We need 5,000 a year of the part that closes a pipette's head below its covers and carries a PC-ABS stripper plate down 5.5 mm, with up to 25 N, to push tips off. In millimetres from the covers' lower edge and the plane of the nozzles, the covers are 121 wide, reach 8.5 forward and 13.5 back (8.5 at the ends), have upright corners of radius 4.5, and send 2.2 screws across a gap 2 wide just behind that plane, at ±56.6 and 4 up. The fixed frame, 108 wide and 5 deep either way, ends 9.5 down, where it must stop the casing against 2.7 N of spring lift, and has a lug in the middle reaching 10.5 back and 7.5 down; twelve nozzles, up to 4.2 across at 9 pitch, pass through the part, the plate (109 by 8 by 1.5) ends 12.5 down, and everything is wiped with 70% ethanol.

The stripper is PC-ABS, so I mould the band in PC-ABS too and join them with solvent cement. Ethanol wiping is to be tested. The plate sits in a 1.5 mm pocket in the underside. Stripping presses it against the floor above, so the cement doesn't carry the 25 N.

That floor is 1.5 mm thick over the pocket, and its top, 9.5 mm down, is the face that stops against the frame. A slot 104 by 5 mm lets the nozzles through with about 0.4 mm to spare.

The 1.6 mm walls start flush with the covers and lean in 2 mm at front and back, which frees them from the mould and still leaves 0.4 mm to the frame's foot. At the rear the bow is needed: it clears the frame's lug by only 0.2 mm.

Two lugs, 2 mm thick, stand up into the gap for the screws and run down inside as ribs. Each holds half the spring's lift: 1.35 N / ((4.3 − 2.4) × 2 mm²) = 0.4 MPa. A slide cores their 2.4 mm holes.

The part in CadQuery (millimetres):

```python
"""Band."""

from math import radians, tan
import cadquery as cq


def row(count, pitch):
    return [pitch * (i - (count - 1) / 2) for i in range(count)]


DRAFT = 0.6
CLEAR_D = 2.4
CHANNELS, PITCH = 12, 9  # one row of a 96-well plate
CHANNEL_X = row(CHANNELS, PITCH)
FRAME_FOOT = -9.5
COVER_HALF = 60.5
COVER_EDGE = 4.5
COVER_WALL = 1.6
COVER_CROWN = {"front": (8.5, 0), "rear": (13.5, 5)}  # depth in the middle, and its fall to the ends
LUG_X = 56.6
LUG_Z = 4
LUG_T = 2
BAND_H = 12.5
BAND_TUCK = (2.7, 2)
STRIPPER_T = 1.5
STRIPPER_SIZE = (109, 8)


def pad(width, length, start, end, corner, draft=DRAFT):
    """A rectangular block or pocket along Z that narrows from start toward end."""
    outline = cq.Sketch().rect(width, length).vertices().fillet(corner)
    return cq.Workplane("XY", origin=(0, 0, start)).placeSketch(outline).extrude(end - start, taper=draft)


def band_outline(end, face, inset):
    half = COVER_HALF - end - inset
    depth, fall = COVER_CROWN["rear"]
    back = depth - face - inset
    front = -(COVER_CROWN["front"][0] - face - inset)
    return (
        cq.Sketch()
        .arc((half, back - fall), (0.0, back), (-half, back - fall))
        .segment((-half, back - fall), (-half, front))
        .segment((-half, front), (half, front))
        .segment((half, front), (half, back - fall))
        .assemble()
        .vertices()
        .fillet(COVER_EDGE - inset)
    )


def band_body(inset=0):
    top = band_outline(0, 0, inset)
    bottom = band_outline(*BAND_TUCK, inset)
    return cq.Workplane("XY").placeSketch(top, bottom.moved(cq.Location(cq.Vector(0, 0, -BAND_H)))).loft()


floor = STRIPPER_T - BAND_H
lugs = [(way * (LUG_X - 0.05), LUG_T / 2) for way in (1, -1)]
spread = 2 * BAND_H * tan(radians(DRAFT))
webs = (
    cq.Workplane("XY", origin=(0, 0, -BAND_H))
    .pushPoints(lugs)
    .rect(4.4 + spread, LUG_T + 0.08 + spread)
    .extrude(BAND_H, taper=DRAFT)
)
above_foot = cq.Workplane("XY", origin=(0, 0, FRAME_FOOT)).box(
    3 * COVER_HALF, COVER_HALF, 2 * BAND_H, centered=(True, True, False)
)
room = band_body(COVER_WALL).intersect(above_foot).cut(webs)

# lugs for the cover screws
lug_blocks = cq.Workplane("XY").pushPoints(lugs).rect(4.4, LUG_T + 0.08).extrude(LUG_Z + 2.6, taper=DRAFT)
screw_holes = (
    cq.Workplane("XZ")
    .pushPoints([(LUG_X, LUG_Z), (-LUG_X, LUG_Z)])
    .circle(CLEAR_D / 2)
    .extrude(3, both=True)
)

band = (
    band_body()
    .faces("<Z")
    .edges()
    .fillet(1)
    .cut(room)
    .cut(pad(STRIPPER_SIZE[0] + 0.2, STRIPPER_SIZE[1] + 0.2, -BAND_H, floor, 2))
    .cut(pad(2 * CHANNEL_X[-1] + 5, 5, floor - 1, FRAME_FOOT + 1, 2))
    .union(lug_blocks)
    .cut(screw_holes)
)

result = band
```
